Each of a spraying drone's two pumps needs a front half that leads liquid into the impeller and out to a hose. Heights run along the pump's axis from the end of the polypropylene sump port it is joined to for good.

- Sump port: 16.2 mm bore; the casing butts on its end and may enter 6 mm.
- Impeller: 37 mm across, its vanes between heights 7.2 and 16.
- Its fixed spindle ends in a 7 mm head at height 14.4. The impeller's thrust pushes it toward the inlet, and it must not come out.
- Rear half: flat face at height 20, 54 mm square, with four 2.9 mm tapping screws on a 58 mm circle and an O-ring 44 x 2.
- Outlet: hose of 7 mm bore, leaving sideways at height 12, its tip 42 mm from the axis.
- 6 litres a minute at 1.4 bar; pesticide.
- 30,000 a year.

The casing must weld to a polypropylene port, yet stay flat under its O-ring. PP with 30 % glass does both, and one tool with a slide for the hose tail makes it.

At 1.4 bar the liquid pushes the halves apart with about 250 N over the O-ring's 48 mm, or 63 N a screw. The screws bite in bosses 7 mm across and 10 mm deep, on a 3.5 mm flange. The groove is 1.55 mm deep and squeezes the ring by 22.5 %.

The chamber is 40 mm across, which leaves 1.5 mm round the impeller. Its wall is about 2.5 mm thick.

A 2 mm rib crosses the inlet and carries a small post. The post ends 0.2 mm short of the spindle's head, so the spindle cannot walk out, and liquid passes on both sides of the rib.

The outlet tail is 8.4 mm across, to stretch the 7 mm hose, and tapers at the tip. Its bore is 5.9 mm. A rib ties it to the flange.

CAD program (build123d, mm):

```python
"""Pump casing."""

import math
from collections import defaultdict
from functools import cache
from build123d import *

DRAFT = 1
WALL_BLEND = 1.1
PUMP_FACE = 20
PUMP_SCREW_RADIUS = 29
PUMP_OUTLET = (42, 12)
IMPELLER_D = 37
SPINDLE_HEAD = -5.6
CUT = Mode.SUBTRACT
ALONG = Plane.YZ  # sketches in y and z; heights run toward +x


def heading(bearing, rise=0):
    a, b = math.radians(bearing), math.radians(rise)
    return Vector(math.cos(a) * math.cos(b), math.sin(a) * math.cos(b), math.sin(b))


def circle_of(radius, count, start=0):
    return [tuple(heading(start + 360 * k / count) * radius)[:2] for k in range(count)]


def polygon(points, radius=0):
    """Corners are (x, y), or (x, y, radius) if they have a radius of their own."""
    area = sum(a[0] * b[1] - a[1] * b[0] for a, b in zip(points, [*points[1:], points[0]]))
    face = Face(Wire.make_polygon([p[:2] for p in (points if area > 0 else points[::-1])]))
    for x, y, own in (p for p in points if len(p) == 3):
        face = face.fillet_2d(own, [face.vertices().sort_by_distance((x, y, 0))[0]])
    return face.fillet_2d(radius, face.vertices()) if radius else face


def rectangle(x0, x1, y0, y1, radius=0):
    return polygon([(x0, y0), (x1, y0), (x1, y1), (x0, y1)], radius)


def centred(length, width, radius=0, at=(0, 0)):
    return rectangle(at[0] - length / 2, at[0] + length / 2, at[1] - width / 2, at[1] + width / 2, radius)


def circles(d, centres=((0, 0),)):
    return [Face(Wire.make_circle(d / 2, Plane((x, y, 0)))) for x, y in centres]


def prisms(sketch, start, end, draft=0, on=Plane.XY):
    """A sketch's faces, extruded from height start to end over a plane; they narrow by the draft on the way."""
    solids = []
    for face in sketch if isinstance(sketch, list) else [sketch]:
        solid = Solid.extrude(face, (0, 0, abs(end - start)))
        if draft:
            solid = solid.draft(solid.faces().sort_by(Axis.Z)[1:-1], Plane.XY, draft)
        solids.append(on.location * Pos(0, 0, start) * (solid if end > start else solid.mirror(Plane.XY)))
    return solids


def pad(sketch, start, end, draft=0, on=Plane.XY):
    add(prisms(sketch, start, end, draft, on))


def pocket(sketch, start, end, draft=0, on=Plane.XY):
    add(prisms(sketch, start, end, draft, on), mode=CUT)


def turned(profile, on=Plane.XY, radius=0):
    return on.location * Solid.revolve(Plane.XZ.location * polygon(profile, radius), 360, Axis.Z)


def spin(profile, on=Plane.XY, radius=0, mode=Mode.ADD):
    """Revolves a half section of (radius, height) points about the plane's normal."""
    add(turned(profile, on, radius), mode=mode)


def blend_creases(part, radius, where=lambda spot: True):
    """Rounds the hollow creases where bodies meet; where picks them by their middles."""
    solid, hollow, beside = part.part, [], defaultdict(list)
    for face in solid.faces():
        for edge in face.edges():
            beside[edge].append(face)
    for edge, pair in beside.items():
        spot = edge @ 0.5
        normals = [face.normal_at(spot) for face in pair]
        if len(normals) == 2 and where(spot) and normals[0].get_angle(normals[1]) > 5 and solid.is_inside(spot + (normals[0] - normals[1]).normalized() * 0.3):
            hollow.append(edge)
    fillet(hollow, radius)


def pump_flange():
    return centred(2 * PUMP_SCREW_RADIUS - 4, 2 * PUMP_SCREW_RADIUS - 4, 6.5)


def pump_screws():
    return circle_of(PUMP_SCREW_RADIUS, 4, 45)


def pump_chamber():
    r = IMPELLER_D / 2 + 1.5
    return turned([(0, -6), (5.8, -6), (6, 6.5), (r - 0.2, 6.5, WALL_BLEND), (r, PUMP_FACE), (0, PUMP_FACE)])


@cache
def make_pump_casing():
    r, (reach, z) = IMPELLER_D / 2 + 1.5, PUMP_OUTLET
    with BuildPart() as part:
        spin([(0, -6), (7.5, -6), (7.95, -5), (8.03, 0), (9.5, 0), (9.7, 4, WALL_BLEND), (r + 2.3, 4), (r + 2.6, PUMP_FACE), (0, PUMP_FACE)])
        pad(pump_flange(), PUMP_FACE, PUMP_FACE - 3.5, 2)
        pad(circles(7, pump_screws()), PUMP_FACE - 1, PUMP_FACE - 10, DRAFT)
        blend_creases(part, WALL_BLEND, lambda spot: spot.Z > z)
        pad(rectangle(-1.5, 1.5, z, PUMP_FACE - 2), r, PUMP_SCREW_RADIUS - 2.3, DRAFT, ALONG)
        spin([(0, r - 2), (4.3, r - 2), (4.2, reach - 3), (3.9, reach), (0, reach)], Plane((0, 0, z), (0, 1, 0), (1, 0, 0)))  # hose tail, 8.4 mm across
        add(pump_chamber(), mode=CUT)
        pad(centred(2, 13.6), -6, 6, DRAFT)
        pad(circles(4.2), -6, PUMP_FACE + SPINDLE_HEAD - 0.2, DRAFT)  # on its rib across the inlet, it keeps the spindle in
        spin([(21.7, PUMP_FACE - 1.55, 0.4), (24.3, PUMP_FACE - 1.55, 0.4), (24.3, PUMP_FACE), (21.7, PUMP_FACE)], mode=CUT)  # O-ring 44 x 2
        pocket(circles(5.9, [(0, z)]), reach, r - 4, 0.55, ALONG)
        pocket(circles(2.3, pump_screws()), PUMP_FACE, PUMP_FACE - 10, 0.55)
    return part.part


result = make_pump_casing()
```
